Two lift actuators stand beside the boom, one on each side, and push it up. Design the beam across the boom's top that passes their force into it.

The boom is a 100 mm square tube with 10 mm corner radii. Measured from its middle plane, each actuator's line is at 105 mm. Its pin is held by two lugs, 10 mm thick and 45 mm long along the boom, at 81.5 to 91.5 and 118.5 to 128.5 mm. They hang from the beam, with their feet level with the tube's top. Small gussets link the inner lugs to the tube's sides.

Each actuator can push with 15 kN. A cable tray lies on top; its other bearer holds it 20 mm above the tube.

One per machine, 150 a year, outdoors.

The tray asks for a top face 20 mm above the tube, so I first check whether a solid 20 mm bar is strong enough.

From the actuator's line to the flat of the tube's top is 105 - 40 = 65 mm. At 15 kN that bends the bar with 975 N m. A section of 45 x 20 mm has a modulus of 3,000 mm3, which gives 325 MPa if the gussets carried nothing. S355 of this thickness yields at 345, so the bar only just survives alone, and the gussets provide the real margin.

The 45 mm width matches the lugs' feet, and the length of 258 mm just covers the outer lugs.

It is a plain rectangle, laser-cut from plate, welded to the tube and lugs, and powder coated with the boom.

CAD program (OpenSCAD, mm):

```openscad
// Lift crossbar.

$fn = 96;

CROSSBAR = [45, 20];
CROSSBAR_HALF = 129;

translate([-CROSSBAR[0] / 2, -CROSSBAR_HALF, 0])
    cube([CROSSBAR[0], 2 * CROSSBAR_HALF, CROSSBAR[1]]);
```
